Two plate lifts in a microplate stacker work back to back, and a post between them holds both ball-guide rails and props the carrier's spine. With x from the machine's centreline and z from the base plate's top, it meets the base at x -26 and 18 and the spine's underside at z 95, x -13 and 20, with screws that enter 6 mm (all its screws are M3); on each face it takes a 92 mm rail at x 0, with holes every 20 mm from z 8 to 88 and screws that enter 5 mm, and a home switch that covers x -31.5 to -11.5, with a screw at x -28, z 31.5 that enters 3.5 mm. A jammed lift can push the spine up with 122 N (130 N mm on a 2 mm lead at 30% efficiency), with its screw 58.5 mm from the post's middle plane; 500 posts are needed a year.

Screws come in from both faces, and they decide this part more than the load does. The two home switches share one through-tapped hole, each screw entering 3.5 mm. In 8 mm plate their tips stay 1 mm apart; in 6 mm they would meet. The rail screws enter 5 mm and would collide even in 8 mm, so I stagger them: z 8 and 68 for one rail, z 28 and 88 for the other.

The post is a plain 60 x 95 mm rectangle of 6061-T6, laser-cut, then drilled and tapped in a jig and anodised. It runs from x -34 to 26, so that the switches lie fully on it. Both ends have M3 threads 8 mm deep.

If the post alone took the jammed lift's push, it would bend with 122 x 58.5 = 7100 N mm. At a tapped hole 57 mm of width is left, which gives 7100 / (57 x 8² / 6) = 12 MPa.

The model, in CadQuery:

```python
"""Post. Here z counts from the bench, so the base plate's top is at z 14."""

import cadquery as cq

FOOT_H = 10
FLOOR_Z = 14
PLATE_T = 6
SPINE_Z = 109
POST_T = 8
DECK_Z = SPINE_Z + PLATE_T
MAGAZINE_YS = (87, 204)
POST_Y = sum(MAGAZINE_YS) / 2
LIFT_NUT_Z = 44.5
LIFT_FLAG_X = 18
LIFT_HOME = 1

SCREW_D = 3
POST_SCREW = 10
SPINE_SCREW = 12
PAST = 2

# Tapped holes that end past the screws' tips.
post_taps = (
    cq.Workplane("XY", origin=(0, POST_Y, FOOT_H))
    .pushPoints([(-26, 0), (18, 0)])
    .circle(SCREW_D / 2)
    .extrude(POST_SCREW + PAST)
)
spine_taps = (
    cq.Workplane("XY", origin=(0, POST_Y, DECK_Z))
    .pushPoints([(-13, 0), (20, 0)])
    .circle(SCREW_D / 2)
    .extrude(-(SPINE_SCREW + PAST))
)

# Lift rails and lift sensors, tapped right through the post.
lift_taps = (
    cq.Workplane("XZ", origin=(0, POST_Y, 0))
    .pushPoints([(0, z + k) for z in (22, 42) for k in (0, 60)])
    .circle(SCREW_D / 2)
    .extrude(POST_T, both=True)
)
sensor_tap = (
    cq.Workplane("XZ", origin=(0, POST_Y, 0))
    .center(-LIFT_FLAG_X - 10, LIFT_NUT_Z + LIFT_HOME)
    .circle(SCREW_D / 2)
    .extrude(POST_T, both=True)
)

result = (
    cq.Workplane("XY", origin=(-4, POST_Y, FLOOR_Z))
    .box(60, POST_T, SPINE_Z - FLOOR_Z, centered=(True, True, False))
    .cut(post_taps)
    .cut(spine_taps)
    .cut(lift_taps)
    .cut(sensor_tap)
)
```
